Between a servo and the camera that it tilts, one loose gear, made 50,000 times a year, passes on the motion.

- Both neighbours are nylon spur gears: module 0.5, 22 teeth, 20° pressure angle, 1.5 wide. Their axes lie 11 mm to either side of this gear's axis.
- It turns on a fixed ABS pin, 2 mm across and 2.85 long, that stands on a bracket.
- Measured from the bracket's face, the neighbours' teeth run from 0.15 to 1.65. A plain housing wall at about 3.25 is all that keeps the gear on its pin.
- Each mesh carries up to 5.5 N, when the servo's clutch slips.
- Moulding spread and damp nylon must not jam the train: allow 0.1 mm of backlash in each mesh. A spring elsewhere takes up the play.
- Motion is slow, 60° a second, with grease applied once.

Centres of 11 mm and module 0.5 fix 22 teeth here too. Acetal slides well on the ABS pin and against nylon teeth, and it hardly swells in damp air.

The teeth are 1.5 wide and thinned by 0.05, which with a like neighbour gives the 0.1 backlash. At 5.5 N the tooth root sees about 5.5 / (1.5 × 0.5 × 0.33) = 22 MPa, low for acetal.

The bore is 2.1, with a lead-in on the plain face. On the other face a hub 4 across and 1.3 long brings the gear to 2.8 in all. It runs against the housing wall, so no clip is needed.

Teeth, hub and bore are formed in one mould half and therefore run true. The gate lies in a pocket 0.4 deep in the plain face, where its scar can't rub on the bracket.

CAD program (CadQuery, mm):

```python
"""Idler gear. Its plain face lies on z = 0, which is 0.15 from the bracket's face when the teeth are in line with their neighbours'."""

import math
import cadquery as cq

MODULE = 0.5
TEETH = 22
BACKLASH = 0.1
GEAR_W = 1.5
IDLER_PIN = 2
PIN_PLAY = 0.1
GEAR_PITCH = MODULE * TEETH
GATE_POCKET_D = 2.6
IDLER_GATE = ((3, 0), 0.4)


def polar(r, angle, centre=(0, 0)):
    return centre[0] + r * math.cos(math.radians(angle)), centre[1] + r * math.sin(math.radians(angle))


def gear_outline():
    """Involute spur gear, 20 degree pressure angle, with a tooth on +y."""
    pitch, pressure = GEAR_PITCH / 2, math.radians(20)
    base, root, tip = pitch * math.cos(pressure), pitch - 1.25 * MODULE, pitch + MODULE
    involute = lambda r: math.tan(math.acos(base / r)) - math.acos(base / r)
    half = lambda r: math.degrees(((math.pi * MODULE - BACKLASH) / 2) / (2 * pitch) + involute(pitch) - involute(r))
    gear = cq.Workplane("XY").moveTo(*polar(root, 90 - 360 / TEETH + half(base)))
    for k in range(TEETH):
        at = 90 + 360 * k / TEETH
        gear = (
            gear.lineTo(*polar(root, at - half(base)))
            .lineTo(*polar(base, at - half(base)))
            .threePointArc(polar(pitch, at - half(pitch)), polar(tip, at - half(tip)))
            .lineTo(*polar(tip, at + half(tip)))
            .threePointArc(polar(pitch, at + half(pitch)), polar(base, at + half(base)))
            .lineTo(*polar(root, at + half(base)))
        )
    return gear.close()


bore, (gate, sunk) = (IDLER_PIN + PIN_PLAY) / 2, IDLER_GATE

# this hub runs against the housing wall
hub = cq.Workplane("XY", origin=(0, 0, GEAR_W)).circle((IDLER_PIN + 2) / 2).extrude(1.3)
pin_hole = (
    cq.Workplane("XZ")
    .polyline([(0, 0), (bore + 0.3, 0), (bore, 0.3), (bore, 4), (0, 4)])
    .close()
    .revolve(360, (0, 0, 0), (0, 1, 0))
)
gate_pocket = cq.Workplane("XY").center(*gate).circle(GATE_POCKET_D / 2).extrude(sunk)

result = gear_outline().extrude(GEAR_W).union(hub).cut(pin_hole).cut(gate_pocket)
```
